Needed: a holder for the far end of a servo in a robot's thigh. Two holders, bolted back to back, make the thigh.

Take the centre of the back-to-back face as datum, height along the thigh.

- Servo case: 40.5 mm between its two fixing faces, 20 mm wide, its end 6.5 mm above the datum.
- Fixing points for 2 mm tapping screws, centred 16.5 mm up. Output face: four on a 14 mm circle, one straight up. Opposite face: four on a 15 mm square, with a case screw in the middle that must stay reachable.
- The shaft axis is 36.5 mm up, with a 12 mm boss round it on both faces. A 20 mm disc turns there, starting 24.2 mm from the centre plane.
- Back-to-back joint: four M3 on a 10 mm square; screw ends stand 4 mm inside the part.
- Torque 1.62 N m at stall.
- 4,000 pieces a year.

The case has fixing points on two opposite faces, so a U grips it from the end. It is 2 mm aluminium 5052-H32, laser-cut and bent on a press brake; 4,000 a year are too few to pay for a progressive die.

Inside it measures 40.8 mm: 0.3 mm lets the case slide in, and the screws then pull the arms home. Between web and case 4.5 mm remains, just enough for the 4 mm screw ends.

The two arms differ because the patterns do. The circle fits an arm with a round end. On the other side a round end would cut through the outer holes of the 15 mm square, so that arm stays square with 2 mm corners. Its 8 mm eye leaves the case screw reachable.

At 27 mm high, the arms stop 3.5 mm short of the boss. Their outer faces lie 22.4 mm from the centre, so the disc, whose edge overlaps their tips by 0.5 mm, turns 1.8 mm clear of them. With seven of the eight screws fitted, stall loads the worst one with about 30 N.

CAD program (CadQuery, mm):

```python
"""Short bracket."""

import cadquery as cq

SHEET = 2
BEND_R = 2  # least inside radius of 5052-H32
M3_HOLE = 3.2
M2_HOLE = 2.2
SMALL_EYE, LARGE_EYE = 6, 8
WEB_SQUARE = 10  # four M3, which match after a quarter turn
BOLT_CIRCLE = 14  # fixing points in the servo's output face
SERVO_H = 40.5
MOUNT_SQUARE = 15
STRIP_W = 20
SHORT_H, SHORT_REACH = 27, 16.5
SEAT_PLAY = 0.3  # lets the case slide in; the tapping screws spring the arms home
SHORT_SPAN = SERVO_H + SEAT_PLAY + 2 * SHEET
SQUARE_ARM_R = 2


def square(side, x=0, y=0):
    return [(x + i * side / 2, y + j * side / 2) for i, j in ((-1, -1), (1, -1), (1, 1), (-1, 1))]


def diamond(circle, x=0, y=0):
    return [(x + i * circle / 2, y + j * circle / 2) for i, j in ((1, 0), (0, 1), (0, -1), (-1, 0))]


WEB_HOLES = {SMALL_EYE: [(0, 0)], M3_HOLE: square(WEB_SQUARE)}
ROUND_ARM_HOLES = {LARGE_EYE: [(0, SHORT_REACH)], M2_HOLE: diamond(BOLT_CIRCLE, 0, SHORT_REACH)}
SQUARE_ARM_HOLES = {LARGE_EYE: [(0, SHORT_REACH)], M2_HOLE: square(MOUNT_SQUARE, 0, SHORT_REACH)}


def u_block(span, height, bottom, corner):
    """A block across the strip, its two lower edges rounded."""
    return (
        cq.Workplane("XY", origin=(0, 0, bottom))
        .box(span, 2 * STRIP_W, height, centered=(True, True, False))
        .edges("|Y and <Z")
        .fillet(corner)
    )


# A bent U, its web's outer face on z = 0
u_section = u_block(SHORT_SPAN, SHORT_H, 0, BEND_R + SHEET).cut(
    u_block(SHORT_SPAN - 2 * SHEET, SHORT_H, SHEET, BEND_R)
)

# The round arm lies on the servo's output face, the square one on its idler face
round_arm = (
    cq.Workplane("YZ")
    .moveTo(-STRIP_W / 2, 0)
    .lineTo(STRIP_W / 2, 0)
    .lineTo(STRIP_W / 2, SHORT_H - STRIP_W / 2)
    .threePointArc((0, SHORT_H), (-STRIP_W / 2, SHORT_H - STRIP_W / 2))
    .close()
    .extrude(SHORT_SPAN)
)
square_arm = (
    cq.Workplane("XY")
    .box(SHORT_SPAN, STRIP_W, SHORT_H, centered=(True, True, False))
    .translate((-SHORT_SPAN / 2, 0, 0))
    .edges("|X and >Z")
    .fillet(SQUARE_ARM_R)
)
bracket = u_section.intersect(round_arm.union(square_arm))

for plane, pattern, depth in (
    ("YZ", ROUND_ARM_HOLES, SHORT_SPAN),
    ("YZ", SQUARE_ARM_HOLES, -SHORT_SPAN),
    ("XY", WEB_HOLES, SHEET),
):
    for diameter, centres in pattern.items():
        bracket = bracket.cut(cq.Workplane(plane).pushPoints(centres).circle(diameter / 2).extrude(depth))

result = bracket
```
